The piston of a 6 mm air cylinder in a miniature gripper also carries the magnet for its position sensors. Datum: the top of the fixed end plug, with the gripper's jaws parallel. From there the piston moves 1.6 mm up and 0.2 down.

- Rod: shoulder at z = 8.3; below it a 2 mm stem 5 long, its lower 3.6 threaded M2. The rod is guided elsewhere.
- The piston is fitted after the jaws, from below, onto a rod that is kept from turning.
- Seal: O-ring 4.2 × 1, with low friction, since the supply may be only 2.5 bar. It must stay below an air hole whose lower edge is at z = 8.9.
- Magnet: ring 5.5/3.7 mm, 2 thick, brittle, centred at z = 1.6. It must stay on if its glue fails.
- Buffer ring 5.2/3.2 mm, 1 thick, meeting the bore's roof at z = 10.2 at full lift.
- The plug has a recess 4 mm wide and 0.7 deep.
- Up to 8 bar; 3,000 a year.

Aluminium 6061-T6 is light and does not disturb the magnet. The piston is turned, grooved and tapped in one chucking, then anodised.

The rod does the guiding, so the body is 5.8 mm and only the seal touches the bore. The groove's 4.24 mm floor leaves 0.88 mm for the 1 mm cord, a light 12% squeeze. At full lift the groove still ends 1.2 mm below the air hole.

The magnet is glued on a 3.5 mm spigot with 0.2 mm of play, so nothing stresses it. Even at full lift the spigot's end is only 1.5 mm above the plug, less than the magnet's thickness, so a loose magnet stays on.

The M2 thread is blind, so no air leaks through it, and a 2.02 mm pilot hole centres the piston. A screwdriver slot in the spigot's end turns it home. On top, a 3.4 mm neck with a 3.7 mm bead holds the buffer.

The part in CadQuery (millimetres):

```python
"""Piston. Heights are from the spigot's end, which lies 0.1 mm below the top of the end plug when the jaws are parallel."""

import math
import cadquery as cq

EDGE_BREAK = 0.1
LEAD_IN = 0.3  # on the deck's edge and the spigot's end
DRILL_POINT = 118
BORE_D = 6
SLIDING_GLAND = 0.88  # the seal is squeezed 12 %: it breaks away below the least supply of 2.5 bar
GROOVE_W = 1.5
NECK_D, NECK_L = 3.4, 0.5
BEAD_D, BEAD_L = 3.7, 0.2
BEAD_H = NECK_L + BEAD_L  # under an overload the bead lands, before the buffer is crushed
PLUG_RECESS_H = 0.7
PISTON_D = BORE_D - 0.2  # carried by the rod, clear of the bore: only the seal touches it
PISTON_GROOVE_D, PISTON_GROOVE_Z = BORE_D - 2 * SLIDING_GLAND, 4.7
PISTON_DECK_Z = 7.7
PISTON_H = PISTON_DECK_Z + BEAD_H
MAGNET_HOLE_D = 3.7
MAGNET_T = 2
MAGNET_PLAY = 0.2  # its sizes vary by 0.1, and it is too brittle to be pressed or clamped
SPIGOT_D, SPIGOT_L = MAGNET_HOLE_D - MAGNET_PLAY, PLUG_RECESS_H + MAGNET_T
DRIVER_SLOT_W, DRIVER_SLOT_DEPTH = 1, 0.7
STEM_D = 2
STEM_CORE_D = 1.6
PILOT_HOLE_D, PILOT_DEPTH = STEM_D + 0.02, 2  # centres the piston on the plain root of the rod's stem
PISTON_TAP_DEPTH, PISTON_DRILL_DEPTH = 5.6, 6.2
ON_BASE = (True, True, False)


def point_length(d, angle=DRILL_POINT):
    return d / 2 / math.tan(math.radians(angle / 2))


def rim(part, z, d):
    """The round edge of diameter d at height z."""
    return [e for e in part.edges("%CIRCLE").vals() if abs(e.Center().z - z) < 1e-6 and abs(2 * e.radius() - d) < 1e-6]


floor = PISTON_H - PISTON_DRILL_DEPTH

# spigot for the magnet, seal groove, neck and bead for the opening buffer, then pilot hole and blind thread for the rod
piston = (
    cq.Workplane("XZ")
    .polyline([
        (0, 0), (SPIGOT_D / 2, 0), (SPIGOT_D / 2, SPIGOT_L), (PISTON_D / 2, SPIGOT_L),
        (PISTON_D / 2, PISTON_GROOVE_Z), (PISTON_GROOVE_D / 2, PISTON_GROOVE_Z),
        (PISTON_GROOVE_D / 2, PISTON_GROOVE_Z + GROOVE_W), (PISTON_D / 2, PISTON_GROOVE_Z + GROOVE_W), (PISTON_D / 2, PISTON_DECK_Z),
        (NECK_D / 2, PISTON_DECK_Z), (NECK_D / 2, PISTON_DECK_Z + NECK_L), (BEAD_D / 2, PISTON_DECK_Z + NECK_L), (BEAD_D / 2, PISTON_H),
        (PILOT_HOLE_D / 2, PISTON_H), (PILOT_HOLE_D / 2, PISTON_H - PILOT_DEPTH),
        (STEM_D / 2, PISTON_H - PILOT_DEPTH), (STEM_D / 2, PISTON_H - PISTON_TAP_DEPTH),
        (STEM_CORE_D / 2, PISTON_H - PISTON_TAP_DEPTH), (STEM_CORE_D / 2, floor), (0, floor - point_length(STEM_CORE_D)),
    ])
    .close()
    .revolve(360, (0, 0, 0), (0, 1, 0))
)
piston = piston.newObject(rim(piston, PISTON_DECK_Z, PISTON_D) + rim(piston, 0, SPIGOT_D)).chamfer(LEAD_IN)
piston = piston.newObject(rim(piston, PISTON_H, PILOT_HOLE_D)).chamfer(EDGE_BREAK)

# screwdriver slot
piston = piston.cut(cq.Workplane("XY").box(PISTON_D, DRIVER_SLOT_W, DRIVER_SLOT_DEPTH, centered=ON_BASE))

result = piston
```
